A light air gripper hangs from a beam, and the beam must stand clear of the robot's wrist. This spacer goes between tool flange and beam.

- Tool flange: pilot bore of 50 mm, 6 mm deep; six M8 threads on an 80 mm circle, the first at 30°; an 8 mm dowel at 40 mm radius, 0°, standing out 10 mm.
- Beam: the same pilot bore and screw circle, its back 105 mm from the flange.
- Six long M8 screws run from the beam through to the flange.
- A rubber buffer, 20 mm across with an M6 stud of 10 mm, must stick out sideways at 0°, near the flange.
- Every gram counts against the arm's payload; this spacer may take 2.5 kg.
- Gripper and blank together weigh under 4 kg.
- Wet, scaly surroundings. 1,500 a year.

With the screws running right through, the spacer is only squeezed, so strength isn't the question and mass is. A thick tube of 6061-T6, 104 mm outside and 40 mm inside, weighs about 2 kg; in steel it would be well over 5 kg. It is turned from hollow bar, drilled, and powder coated against the wet. Spigots, end faces, dowel hole and buffer thread are masked: a coat of 0.08 mm would bring the spigots to 50.11 mm, too big for their 50 mm bores.

Each end has a 5 mm spigot of 49.95 mm that centres it in flange and beam. The six 9 mm holes leave 7.5 mm of metal outside them. A reamed hole, 10.5 mm deep, takes the flange's dowel and fixes the angle.

The buffer's thread points inward at the same angle as the dowel hole, and the two would meet if the buffer sat close to the flange. At 19 mm up, 3.5 mm of metal stays between them. A small flat, 22 mm across, gives the buffer a square seat on the round side.

CAD program (CadQuery, mm):

```python
"""Gripper post."""

import math
import cadquery as cq

PITCH = {3: 0.5, 4: 0.7, 5: 0.8, 6: 1, 8: 1.25, 10: 1.5, 12: 1.75, 16: 2}
CLEAR = {3: 3.4, 4: 4.5, 5: 5.5, 6: 6.6, 8: 9, 10: 11, 12: 13.5, 16: 17.5}
SLIP = 0.05

FLANGE_PILOT = 50
TOOL_BOLTS = (8, 80, 6, 30)  # size, bolt circle, count, start angle
TOOL_DOWEL = (40, 0)
POST_D = 104
POST_LENGTH = 105
POST_NOSE = (POST_D / 2 - 1.5, 0, 19)
BUFFER = (20, 20, 10)


def drilled(d, depth, drill_d, drill_depth):
    """A threaded or reamed hole along +z, with the drill's deeper hole and its tip."""
    r = drill_d / 2
    tip = drill_depth + r * math.tan(math.radians(20))
    return (
        cq.Workplane("XZ")
        .polyline([(0, 0), (d / 2, 0), (d / 2, depth), (r, depth), (r, drill_depth), (0, tip)])
        .close()
        .revolve(360, (0, 0), (0, 1))
    )


pilot_r = (FLANGE_PILOT - SLIP) / 2
post_r = POST_D / 2
bore_r = 40 / 2
top = POST_LENGTH + 5

outside = [
    (pilot_r - 1, -5),
    (pilot_r, -4),
    (pilot_r, 0),
    (post_r - 1, 0),
    (post_r, 1),
    (post_r, POST_LENGTH - 1),
    (post_r - 1, POST_LENGTH),
    (pilot_r, POST_LENGTH),
    (pilot_r, top - 1),
    (pilot_r - 1, top),
]
inside = [(bore_r + 0.5, -5), (bore_r, -4.5), (bore_r, top - 0.5), (bore_r + 0.5, top)]

post = (
    cq.Workplane("XZ")
    .polyline(outside + inside[::-1])
    .close()
    .revolve(360, (0, 0), (0, 1))
)

# tool bolts
size, circle_d, count, start = TOOL_BOLTS
post = post.cut(
    cq.Workplane("XY")
    .polarArray(circle_d / 2, start, 360, count)
    .circle(CLEAR[size] / 2)
    .extrude(POST_LENGTH)
)

# dowel
post = post.cut(drilled(8, 10.5, 8 - 0.2, 10.5 + 0.6).translate((*TOOL_DOWEL, 0)))

# buffer seat
post = post.cut(cq.Workplane("YZ", origin=POST_NOSE).circle((BUFFER[0] + 2) / 2).extrude(2))

# buffer thread
thread_depth = BUFFER[2] + 1
post = post.cut(
    drilled(6, thread_depth, 6 - PITCH[6], thread_depth + 2.5 * PITCH[6])
    .rotate((0, 0, 0), (0, 1, 0), -90)
    .translate(POST_NOSE)
)

result = post
```
